- Covers a folding quadcopter arm, shuts its motor in, and holds the arm open or folded.
- Datum: pivot axis, beam along +x, heights from the floor.
- Lower half: 5.8 mm beam, joint at 18.6. Its strap bar runs 4.45 from the motor's axis, underside at 19.9, over a 42° opening. Its drum's wall is cut down to 17.3 from 212° to 304° round from the beam, and to 15.95 from 152° to 212°, where the motor's leads pass out below 17.3. Above 17.3 this leaves room for a spring. Two ribs inside its beam end at x = 9.15.
- Motor: 6.0 across, axis at x = 18, top at 26.5, about 1.3 W of heat. The propeller's hub starts at 28.2.
- Body: 3.2 mm post; well of radius 5.05 with its ceiling at 22.1. Its wall has a 60° notch for the open arm, 186° round from the beam, and a 5° ramp 113° further on. The notch reaches z = 20.4 and radius 5.7; the ramp, 20.1 and 5.4.
- Hold against 1.15 N mm of motor reaction; let go below 2 N at x = 18.
- Landing: 20 N upward at x = 18.
- Yearly need: 800,000.

The limits on the hold are wide apart: above 1.15 N mm, below 2 × 18 = 36 N mm. A spring moulded into the part can meet them, and it saves 800,000 loose springs a year. Nylon takes the repeated bending.

The spring is a curved tongue cut free from the drum's wall, 94° long and 3.5 mm high. It tapers from 1.5 mm at the root to 0.7 mm at the tip, which spreads the strain, and its root is braced to the roof. The tooth is drawn 0.3 mm into the open notch's flank, so it presses the arm against its stop. I estimate 14 to 17 N mm with dry nylon. Damp nylon is about a third as stiff, which leaves about 14 / 3 = 5 N mm, still four times the motor's reaction. Both are to be tested.

Over the motor stands a cage with its ceiling 0.2 mm above the can and its top 0.4 mm below the hub. Four windows let the propeller's wash reach the steel.

A barb hooks 0.4 mm under the strap, and two lips locate the beam. The beam's walls are 0.65 mm.

CAD program (build123d, mm):

```python
"""Upper arm."""

import functools
import math
from build123d import *

ARM_WALL = 0.65  # the arms, in nylon
DRAFT = 1.0
PLAY = 0.1  # a side, in the pivots
LEAD_IN = 0.3
SLOPE = math.tan(math.radians(DRAFT))
ARM = 18.0
WELL_R = 5.05
POST_R = 1.6
ARM_SEAM = 18.6
ARM_TOP = 21.9
BEAM_W, DRUM_R = 5.8, 4.85
POD_R = 4.35
POD_BORE_R = POD_R - ARM_WALL
STRAP_BAR = 19.9
BARB_SPAN = 36
BARB_R = 4.85
BARB_LAND = (STRAP_BAR - 0.55, STRAP_BAR - 0.15)
CAGE_TOP = 27.8
CAGE_CEILING, CAGE_BORE_R, CAGE_HOLE_D = 26.7, 3.2, 4.0
WINDOW_SILL, WINDOW_SPAN, WINDOW_R = 22.9, 54, 0.8
LIP_AT, LIP_L, LIP_T, LIP_DROP = 10.0, 1.6, 0.7, 1.0
BEAM_EDGE = 0.25
GATE_TOP = 17.3
TONGUE_GAP, TONGUE_TIP, TONGUE_ROOT, TONGUE_KEY, TONGUE_BRACE = 160, 176, 270, 302, 330
TONGUE_UNDER, TONGUE_TOP, TONGUE_R, EYE_R = GATE_TOP + PLAY, 20.9, 4.8, 2.6
TONGUE_T = (0.7, 0.95, 1.5)  # at the tip, half way and at the root
TOOTH_AT, TOOTH_R, TOOTH_TOP, TOOTH_FLANK = 186, 5.6, 20.1, 20
CREST_W, CREST_R = 0.3, 0.2  # the tooth's flat, and the rounds beside it


def level(z):
    return Plane.XY.offset(z)


def polar(r, angle):
    return r * math.cos(math.radians(angle)), r * math.sin(math.radians(angle))


def turned(profile, span=(0, 360)):
    """A profile of (radius, height) revolved about z."""
    with BuildPart() as solid:
        with BuildSketch(Plane.XZ.rotated((0, 0, span[0]))):
            Polygon(*profile, align=None)
        revolve(axis=Axis.Z, revolution_arc=span[1] - span[0])
    return solid.part


def drafted(r, start, end, span=(0, 360)):
    """A round of radius r at height start, narrowing by the draft toward height end."""
    return turned(((0, start), (r, start), (r - abs(end - start) * SLOPE, end), (0, end)), span)


def facing(start, end):
    """The plane at height start that looks toward height end."""
    return Plane(origin=(0, 0, start), x_dir=(1, 0, 0), z_dir=(0, 0, end - start))


def block(x, y, w, l, start, end, lean=DRAFT, r=0):
    """A block of w by l at height start, narrowing toward height end."""
    with BuildPart() as solid:
        with BuildSketch(facing(start, end).shift_origin((x, y, start))):
            RectangleRounded(w, l, r) if r else Rectangle(w, l)
        extrude(amount=abs(end - start), taper=lean)
    return solid.part


def bar(w, start, end, length, r, lean=DRAFT):
    """A bar along x, w wide at height start; it narrows toward height end, where its two edges are rounded."""
    narrow = w / 2 - abs(end - start) * math.tan(math.radians(lean))
    with BuildPart() as solid:
        with BuildSketch(Plane.YZ) as section:
            Polygon((-w / 2, start), (w / 2, start), (narrow, end), (-narrow, end), align=None)
            fillet(section.vertices().filter_by_position(Axis.Y, end - 0.1, end + 0.1), r)
        extrude(amount=length, dir=(1, 0, 0))
    return solid.part


def lean(z):
    """How far the draft moves the tongue and its track outward at height z."""
    return ((TONGUE_UNDER + TONGUE_TOP) / 2 - z) * SLOPE


def beam_room(end):
    """The hollow of the drum and the beam, from the arm's seam to height end."""
    reach = ARM - POD_R + 0.2
    with BuildPart() as room:
        add(drafted(DRUM_R - ARM_WALL, ARM_SEAM, end))
        add(block(reach / 2, 0, reach, BEAM_W - 2 * ARM_WALL, ARM_SEAM, end))
    return room.part


def cage_bore(top):
    return drafted(CAGE_BORE_R, ARM_SEAM, top)


def window():
    """One of the cage's four windows; it runs out through the roof's edge."""
    height = CAGE_TOP + 2 - WINDOW_SILL
    with BuildPart() as solid:
        for r in (CAGE_BORE_R - 0.8, POD_R + 0.3):
            with BuildSketch(Plane.YZ.offset(r)) as section:
                with Locations((0, WINDOW_SILL)):
                    half = r * math.tan(math.radians(WINDOW_SPAN / 2))
                    Polygon((-half, 0), (half, 0), (half + height * SLOPE, height), (-half - height * SLOPE, height), align=None)
                fillet(section.vertices().group_by(Axis.Y)[0], WINDOW_R * r / POD_R)
        loft(ruled=True)
        add(cage_bore(CAGE_TOP + 2), mode=Mode.SUBTRACT)
    return solid.part


@functools.cache
def upper_arm_skin():
    with BuildPart() as cage:
        add(drafted(POD_R, ARM_SEAM, CAGE_TOP))
        fillet(cage.edges().sort_by(Axis.Z)[-1], 0.3)
        with PolarLocations(0, 4, 45):
            add(window(), mode=Mode.SUBTRACT)
    with BuildPart() as skin:
        add(drafted(DRUM_R, ARM_SEAM, ARM_TOP))
        chamfer(skin.edges().sort_by(Axis.Z)[-1], LEAD_IN)
        add(bar(BEAM_W, ARM_SEAM, ARM_TOP, ARM, BEAM_EDGE))
        with Locations((ARM, 0)):
            add(cage.part)
    return skin.part


def tongue_span():
    """The part of the drum that is cut away round the detent's spring."""
    return turned(((EYE_R + 0.1, ARM_SEAM), (DRUM_R + 1, ARM_SEAM), (DRUM_R + 1, ARM_TOP), (EYE_R, ARM_TOP)), (TONGUE_GAP, TONGUE_ROOT))


def tongue():
    """The detent's spring, thickest at its root; the tooth's top is chamfered to lead it into the notch."""
    crest, heel = CREST_W / 2 + CREST_R * math.tan(math.radians(45 - TOOTH_FLANK / 2)), TONGUE_R - 0.3
    half, angles = crest + (TOOTH_R - heel) * math.tan(math.radians(TOOTH_FLANK)), (TONGUE_TIP, (TONGUE_TIP + TONGUE_ROOT) / 2, TONGUE_ROOT)
    with BuildPart() as tooth:
        for z in (TONGUE_UNDER, TOOTH_TOP):
            with BuildSketch(level(z).rotated((0, 0, TOOTH_AT))) as section:
                with Locations((lean(z), 0)):
                    Polygon((heel, -half), (TOOTH_R, -crest), (TOOTH_R, crest), (heel, half), align=None)
                fillet(section.vertices().group_by(Axis.X)[-1], CREST_R)
        loft(ruled=True)
        add(turned(((WELL_R, TOOTH_TOP), (WELL_R + 1, TOOTH_TOP - 1), (WELL_R + 1, TOOTH_TOP))), mode=Mode.SUBTRACT)
    with BuildPart() as solid:
        for z in (TONGUE_UNDER, TONGUE_TOP):
            outer = [polar(TONGUE_R + lean(z), a) for a in angles]
            inner = [polar(TONGUE_R + lean(z) - t, a) for t, a in zip(TONGUE_T, angles)]
            with BuildSketch(level(z)):
                with BuildLine():
                    ThreePointArc(*outer)
                    Line(outer[2], inner[2])
                    ThreePointArc(*inner[::-1])
                    Line(inner[0], outer[0])
                make_face()
        loft(ruled=True)
        add(tooth.part)
    return solid.part


ceiling, root = ARM_TOP - ARM_WALL, TONGUE_R - TONGUE_T[2]
ring = lambda r0, r1, z0, z1, span: turned(((r0 + lean(z0), z0), (r1 + lean(z0), z0), (r1 + lean(z1), z1), (r0 + lean(z1), z1)), span)
with BuildPart() as arm:
    add(upper_arm_skin())
    add(beam_room(ceiling), mode=Mode.SUBTRACT)
    with Locations((ARM, 0)):
        add(cage_bore(CAGE_CEILING), mode=Mode.SUBTRACT)
        add(turned(((0, ARM_SEAM), (POD_BORE_R, ARM_SEAM), (POD_BORE_R - 0.07, ARM_TOP), (CAGE_BORE_R - LEAD_IN, WINDOW_SILL - 0.1), (0, WINDOW_SILL - 0.1))), mode=Mode.SUBTRACT)
        add(turned(((0, CAGE_CEILING), (CAGE_HOLE_D / 2, CAGE_CEILING), (CAGE_HOLE_D / 2, CAGE_TOP), (0, CAGE_TOP))), mode=Mode.SUBTRACT)
        add(turned(((POD_R - 0.3, ARM_SEAM), (POD_R + 0.05, ARM_SEAM), (BARB_R, BARB_LAND[0]), (BARB_R, BARB_LAND[1]), (POD_R - 0.3, BARB_LAND[1])), (-BARB_SPAN / 2, BARB_SPAN / 2)))
    add(turned(((0, ceiling), (POST_R + PLAY + LEAD_IN, ceiling), (POST_R + PLAY, ceiling + LEAD_IN), (POST_R + PLAY, ARM_TOP), (0, ARM_TOP))), mode=Mode.SUBTRACT)
    # The detent: a stretch of the drum's wall is cut free as a spring. Its root is braced to the roof and the beam's wall.
    add(tongue_span(), mode=Mode.SUBTRACT)
    add(ring(root, TONGUE_R - 0.3, ARM_SEAM, ceiling, (TONGUE_ROOT, TONGUE_BRACE)))
    add(ring(root, DRUM_R - lean(ARM_SEAM), TONGUE_UNDER, ARM_SEAM, (TONGUE_ROOT, TONGUE_KEY)))
    add(tongue())
    # Two lips locate it in the lower half.
    wall = BEAM_W / 2 - ARM_WALL - 0.05
    with BuildSketch(Plane.YZ.offset(LIP_AT)):
        Polygon((wall + 0.3, ceiling + 0.2), (wall - LIP_T - 0.06, ceiling + 0.2), (wall - LIP_T, ARM_SEAM - LIP_DROP), (wall - LEAD_IN, ARM_SEAM - LIP_DROP), (wall, ARM_SEAM - LIP_DROP + 0.4), (wall, ARM_SEAM), (wall + 0.3, ARM_SEAM), align=None)
        mirror(about=Plane.YZ)
    extrude(amount=LIP_L / 2, both=True)

result = arm.part
```
